Every digit of a powered hand has two of these reduction wheels, which makes 1,000 a year. The wheel is driven 3:1 by a 12-tooth pinion of module 0.4, with 20° pressure angle, +0.3 profile shift and 1.9 to 2.0 mm of face, on a shaft 9.6 mm away. It must pass its torque to a 3.02 mm shaft seat: up to 0.8 N m when a knock makes the digit's clutch slip. The seat leaves 1.92 mm between a shoulder and the gear cage's plate, against which the wheel may not rub. As the finger closes, a bevel pinion swings past the rim on one side. With all play taken up it comes within 7.1 mm of the wheel's axis at the wheel's face, and within 7.7 mm half a millimetre further in. The gears run in grease.

A 3:1 ratio to 12 teeth means 36 teeth, and the pinion's +0.3 shift is answered with -0.3, which keeps the 9.6 mm centres. The wheel is turned, hobbed, hardened and ground in 42CrMo4.

At 1.8 mm wide it stays clear of the plate. A torque of 0.8 N m on the 7.2 mm pitch radius is 111 N at the teeth. With a form factor of about 0.35 the root sees 111 / (1.8 x 0.4 x 0.35) = 440 MPa, which hardened steel takes.

The teeth reach 7.48 mm from the axis, so a square-edged wheel would foul the bevel pinion. The tooth ends are chamfered 0.5 mm x 45°, down to 6.98 mm at the face. That still leaves 1.36 mm of face at the pitch line. Both faces are chamfered, so the wheel can't go on the wrong way round.

The 3 mm bore is a press fit with 0.02 mm of interference. Over the 1.5 mm between its lead-ins it holds some 2.1 N m at a friction of 0.15, and no key is needed.

CAD program (CadQuery, mm):

```python
"""Wheel. Its teeth are chamfered on both faces, so that it goes on either way round."""

import math
import cadquery as cq

LEAD_IN = 0.15
MODULE, BACKLASH, SHIFT = 0.4, 0.04, 0.3
WHEEL = 36
WHEEL_W = 1.8
WHEEL_EDGE = 0.5  # chamfer on the ends of a wheel's teeth, past which the bevel pinion swings as a finger closes
SEAT = 3


def polar(radius, angle):
    return radius * math.cos(math.radians(angle)), radius * math.sin(math.radians(angle))


def tooth_angle(teeth, radius, shift=0):
    """Half the angle that a 20 degree involute tooth covers at a radius."""
    pressure = math.radians(20)
    involute = lambda a: math.tan(a) - a
    base = MODULE * teeth / 2 * math.cos(pressure)
    thickness = MODULE * (math.pi / 2 + 2 * shift * math.tan(pressure)) - BACKLASH
    return math.degrees(thickness / (MODULE * teeth) + involute(pressure) - involute(math.acos(min(base / radius, 1))))


def tip_radius(teeth, shift=0):
    return MODULE * (teeth / 2 + 1 + shift)


def spur_gear(teeth, width, shift=0):
    """A spur gear without its bore, with a tooth on +X."""
    tip = tip_radius(teeth, shift)
    root = tip - 2.25 * MODULE
    flank = [(r, tooth_angle(teeth, r, shift)) for r in (root, root + 0.45 * (tip - root), tip)]
    outline = cq.Workplane("XY").moveTo(*polar(root, -flank[0][1]))
    for k in range(teeth):
        middle = 360 * k / teeth
        rising, falling = [polar(r, middle - a) for r, a in flank], [polar(r, middle + a) for r, a in reversed(flank)]
        if k:
            outline = outline.lineTo(*rising[0])
        outline = outline.threePointArc(*rising[1:]).lineTo(*falling[0]).threePointArc(*falling[1:])
    return outline.close().extrude(width)


face = tip_radius(WHEEL, -SHIFT) - WHEEL_EDGE
bore = SEAT / 2

# half section, with the bevelled rim and the chamfered bore
blank = (
    cq.Workplane("XZ")
    .polyline([
        (bore + LEAD_IN, 0),
        (face, 0),
        (face + WHEEL_W / 2, WHEEL_W / 2),
        (face, WHEEL_W),
        (bore + LEAD_IN, WHEEL_W),
        (bore, WHEEL_W - LEAD_IN),
        (bore, LEAD_IN),
    ])
    .close()
    .revolve(360, (0, 0, 0), (0, 1, 0))
)

result = spur_gear(WHEEL, WHEEL_W, -SHIFT).intersect(blank)
```
